Upper of two decks, 36 mm apart, that hold the eight arms of a crop-spraying multicopter. Datum: centre; +x along one arm; mm.

- Arm clamps below: M3 at r 104 and 158, 16.5 either side of each arm (every 45°)
- Posts: M3 at r 157 midway between arms; M4 at (±30, ±30) and (±56, ±72)
- Plug holder: M3 at r 149, ±24.5 across, at 67.5°
- Circuit board centred at r 131, 135°: M3 posts ±19 radially, ±28 across
- Motor plugs at r 136 and supply plugs at r 82–93, midway between arms below, reachable with the deck on
- Battery 190 × 76 along x, 20 mm straps at x ±50; electronics beneath it need access
- Passages: 57 × 21 connector at (0, 62); loom at (0, −53); thin leads at (−49, 51), (−152, 44), (−42, 153)
- Cover inside: r 167.5
- Landing: 410 N upward at r 494 under four arms
- Rain, spray; 200 a year

The deck is mostly a hole pattern that must be true to itself, so it is one flat laser-cut profile in 2 mm 6061, anodised against spray. Nothing is bent or milled.

By its inner clamp a landing arm has passed up to 410 N × 390 mm = 160 N m to the two decks. They take that as a couple across 38 mm, about 4.2 kN in their planes, so the plate is a full disc of 332 mm with openings only where a hand, lead, strap or screw must pass.

Eight windows, 60 × 22 mm, lie between the arms, over the motor plugs and most of each supply plug. A 150 × 44 mm hatch under the battery reaches the electronics there. The 64 × 26 mm oval passes the connector with its grommet in place. All slots have round ends. Strap slots are 23 × 3 mm, close beside the battery. The board's four holes are 4.2 mm, for pressed-in standoffs, so no loose nuts are needed underneath.

CAD program (CadQuery, mm):

```python
"""Top plate."""

import math
import cadquery as cq

ARMS = 8
SECTOR = 360 / ARMS
REAR_BAY, LEAD_BAY = 1, 2  # the bays after these arms hold the pump and the battery's socket, and pass the pump's lead
CLEAR = {2.5: 2.9, 3: 3.4, 4: 4.5}
CLINCH_HOLE = 4.2  # for M3 self-clinching nuts and standoffs
PLATE_R = 166
PLATE_T = 2
RIM_POST_R = 157  # standoffs between the arms
CORE_POST = 30  # x and y of the four standoffs that carry the collar
WINDOW_R, WINDOW_L, WINDOW_W = 116, 60, 22  # over each speed controller's plugs
HATCH = (150, 44)  # under the battery, to reach the disc controllers and the power module
OVAL, LOOM_OVAL_Y = (34, 16), -53  # the thin leads' way through the top plate
MAIN_OVAL, MAIN_Y = (64, 26), 62  # the main leads' way, which passes their socket too
BUSH_D = 10
LEAD_HOLE, WET_HOLE = (70.5, -1.3), (157, -20)  # for the spray board's supply, from its direction; for the leads of pump and meter, in their bay
ROOT_CLAMPS = (104, 158)
CLAMP_SCREW = 16.5
POST_X = 56
POST_Y = 72
AERIAL_R = 158
AERIAL_AT = 164
BATTERY = (190, 76, 63)
STRAP_X = 50
STRAP_T = 1.2
STRAP_SLOT = (23, 3)
MAIN_SCREW = 24.5
HOLDER = (62, 26, 8)
HOLDER_R = 145
SPRAY_BOARD_R = 131
SPRAY_BOARD_AT = 135
SPRAY_SCREWS = (38, 56)


def sin(angle):
    return math.sin(math.radians(angle))


def cos(angle):
    return math.cos(math.radians(angle))


def turned(x, y, angle):
    """The point x, y turned about the middle."""
    return x * cos(angle) - y * sin(angle), x * sin(angle) + y * cos(angle)


def square(x, y):
    return [(x, y), (-x, y), (-x, -y), (x, -y)]


def circle_of(diameter, count, start=0):
    return [turned(diameter / 2, 0, start + 360 * k / count) for k in range(count)]


def in_bay(bay, x, y, *z):
    """A point given from the direction of that bay."""
    return (*turned(x, y, SECTOR * (bay + 0.5)), *z)


ROOT_HOLES = [turned(r, y, SECTOR * k) for k in range(ARMS) for r in ROOT_CLAMPS for y in (CLAMP_SCREW, -CLAMP_SCREW)]
RIM_HOLES = circle_of(2 * RIM_POST_R, ARMS, SECTOR / 2)
CORE_HOLES = square(CORE_POST, CORE_POST)
POST_HOLES = square(POST_X, POST_Y)
SPRAY_HOLES = square(SPRAY_SCREWS[0] / 2, SPRAY_SCREWS[1] / 2)
SPRAY_POSTS = [turned(SPRAY_BOARD_R + x, y, SPRAY_BOARD_AT) for x, y in SPRAY_HOLES]
HOLDER_HOLES = [in_bay(REAR_BAY, HOLDER_R + HOLDER[2] / 2, y) for y in (MAIN_SCREW, -MAIN_SCREW)]
AERIAL_HOLE = turned(AERIAL_R, 0, AERIAL_AT)
WET_BUSH = in_bay(LEAD_BAY, *WET_HOLE)
BUSH_HOLES = [turned(*LEAD_HOLE, SPRAY_BOARD_AT), AERIAL_HOLE, WET_BUSH]

result = (
    cq.Workplane("XY")
    .circle(PLATE_R)
    .pushPoints(ROOT_HOLES + RIM_HOLES + HOLDER_HOLES)
    .circle(CLEAR[3] / 2)
    .pushPoints(CORE_HOLES + POST_HOLES)
    .circle(CLEAR[4] / 2)
    .pushPoints(SPRAY_POSTS)
    .circle(CLINCH_HOLE / 2)
    .pushPoints(BUSH_HOLES)
    .circle(BUSH_D / 2)
    .pushPoints([(0, 0)])
    .slot2D(*HATCH)
    .polarArray(WINDOW_R, SECTOR / 2, 360, ARMS)
    .slot2D(WINDOW_L, WINDOW_W)
    .pushPoints([(0, LOOM_OVAL_Y)])
    .slot2D(*OVAL)
    .pushPoints([(0, MAIN_Y)])
    .slot2D(*MAIN_OVAL)
    .pushPoints(square(STRAP_X, (BATTERY[1] + STRAP_T) / 2))
    .slot2D(*STRAP_SLOT)
    .extrude(PLATE_T)
)
```
